At the front end of each stator tooth in a small servo motor, this piece carries the wire over the end of the steel stack and keeps 41 turns of 0.315 mm wire in place; 720,000 are needed a year. Radii run from the motor axis and heights from the stack's end: the tooth is 3.3 mm wide, two insulating films 0.25 mm thick stand 1.5 mm past the stack along its flanks and are bonded to this piece, and the winding fills radii 13.16 to 15.93 mm, building up 1.5 mm at the inner end and 2.2 mm at the outer. A 12.3 mm radius mandrel later fills the bore, and a yoke is pushed over from the front, with a keyway 3.34 mm wide that reaches radius 16.79 mm; the wire carries up to 141 V and reaches 114 °C.

The piece is a saddle between two cheeks, moulded in flame-retardant glass-filled PBT, which insulates and stands 114 °C.

Between the films the saddle is 3.36 mm wide, so the films bonded to its sides clear the tooth by 0.03 mm each. Its top lies 2 mm above the stack, and its 0.5 mm edge rounds begin where the films stop. Above the films it is 3.86 mm wide, flush with their outer faces, and rests on their ends, so that the wire meets no sharp corner. At 3.36 mm all the way up, it would leave the films' square ends 0.25 mm proud of its sides, and taut wire would bend by up to 48° over their edges.

The cheeks are 0.8 mm thick and stand 1.8 mm above the saddle inside and 2.5 mm outside, about 0.3 mm more than the winding's build at each end. At 2.4 mm wide, the outer one passes through the yoke's 3.34 mm keyway; its back, at 16.73 mm radius, clears it by 0.06 mm. The inner cheek starts at 12.36 mm and clears the mandrel by the same amount.

The part in build123d (millimetres):

```python
"""Insulator. y runs outward from the motor axis, and z from the middle of the stack toward this piece; the stack's end lies at z = 13.65."""

from functools import cache
from build123d import *

LAMINATION = 0.35
LAMINATIONS = 78
STACK = LAMINATION * LAMINATIONS
TOOTH_W = 3.3
TOOTH_ROOT = 12.85
SLOT_BACK = 16.3
LINER_T = 0.25
LINER_PAST = 1.5
BOBBIN_PLAY = 0.06
BOBBIN_END_PLAY = 0.1
SADDLE_R, CHEEK_T, CHEEK_W, CHEEK_H = 0.5, 0.8, 2.4, (1.8, 2.5)
TAPE_T = 0.06
LINER_IN, LINER_OUT, LINER_END = TOOTH_ROOT + TAPE_T, SLOT_BACK - TAPE_T - BOBBIN_PLAY, STACK / 2 + LINER_PAST
COIL_IN, COIL_OUT = LINER_IN + LINER_T, LINER_OUT - LINER_T
SADDLE_W, SADDLE_FOOT, SADDLE_TOP = TOOTH_W + BOBBIN_PLAY, STACK / 2 + BOBBIN_END_PLAY, LINER_END + SADDLE_R


def outline(points, plane=Plane.XY):
    """A closed outline through (x, y), or (x, y, radius) where the corner is rounded."""
    with BuildSketch(plane) as sketch:
        with BuildLine():
            Polyline([point[:2] for point in points], close=True)
        make_face()
        rounded = [point for point in points if len(point) == 3]
        for radius in dict.fromkeys(point[2] for point in rounded):
            corners = sketch.vertices()
            fillet([min(corners, key=lambda v: (v.X - x) ** 2 + (v.Y - y) ** 2) for x, y, r in rounded if r == radius], radius)
    return sketch.sketch


def mirrored(half):
    return [*half, *[(-x, *rest) for x, *rest in reversed(half)]]


OUTWARD = (Align.CENTER, Align.MIN, Align.MIN)


@cache
def make_insulator():
    """The bobbin's front end: a saddle between two cheeks. The outer cheek passes through the yoke's keyway."""
    side = SADDLE_W / 2 + LINER_T
    with BuildPart() as insulator:
        extrude(outline(mirrored([(side, SADDLE_FOOT), (side, SADDLE_TOP, SADDLE_R)]), Plane.XZ.offset(-COIL_IN)), COIL_OUT - COIL_IN, dir=(0, 1, 0))
        # The films lie along the saddle's sides, under its wider top and flush with it
        with Locations((-side, COIL_IN, SADDLE_FOOT), (side, COIL_IN, SADDLE_FOOT)):
            Box(2 * LINER_T, COIL_OUT - COIL_IN, LINER_END - SADDLE_FOOT, align=OUTWARD, mode=Mode.SUBTRACT)
        for y, height in zip((COIL_IN - CHEEK_T, COIL_OUT), CHEEK_H):
            with Locations((0, y, SADDLE_FOOT)):
                Box(CHEEK_W, CHEEK_T, SADDLE_TOP - SADDLE_FOOT + height, align=OUTWARD)
    return insulator.part


result = make_insulator()
```
